A floor-cleaning robot carries a 145 g battery pack in a closed bay, and the pack must not rattle when the robot hits furniture. Design the piece that takes up the play above it. Take z = 0 at the door on which the pack stands, and x = 0 at the bay's middle. The top of the pack is a round cell, 18.6 mm in diameter, lying along x from -37 to +28 with its crown at z = 55.8. The bay's flat roof is at z = 58.5 and measures 75.7 x 19.7 mm. From x = 29 onward it is partly cut away for leads, which must stay free. The owner closes the door by hand, so the piece must yield easily. The place is dry. We need 50,000 a year.

The gap is 58.5 - 55.8 = 2.7 mm, and its size varies with cells and mouldings, so the piece has to be soft. I use foam 4 mm thick, squeezed by a third: enough to stay in touch if the gap grows by a millimetre.

The cell's crown sinks 1.3 mm into it and touches a strip about 10 mm wide, 2 x √(2 x 9.3 x 1.3). A width of 14 mm covers that strip with 2 mm to spare on each side, and still fits the 19.7 mm roof. The length of 50 mm supports most of the cell and ends at x = 25, 4 mm short of the opening for the leads.

A flat rectangle with 2 mm corners is cut from sheet on a steel-rule die, and it has no right or wrong way round. Either face is glued to the roof, so the pad stays in place when the door is opened.

The part in OpenSCAD (millimetres):

```openscad
// Battery pad, drawn unsqueezed. Its lower face is at z = 0 here, which is 54.5 mm above the door.

$fn = 96;

foam_t = 4;

// A rectangle with corners of radius r at z0, carried to z1.
module block(x0, x1, y0, y1, z0, z1, r) {
    translate([0, 0, z0])
        linear_extrude(height = z1 - z0)
            offset(r = r)
                translate([x0 + r, y0 + r])
                    square([x1 - x0 - 2 * r, y1 - y0 - 2 * r]);
}

block(-25, 25, -7, 7, 0, foam_t, r = 2);
```
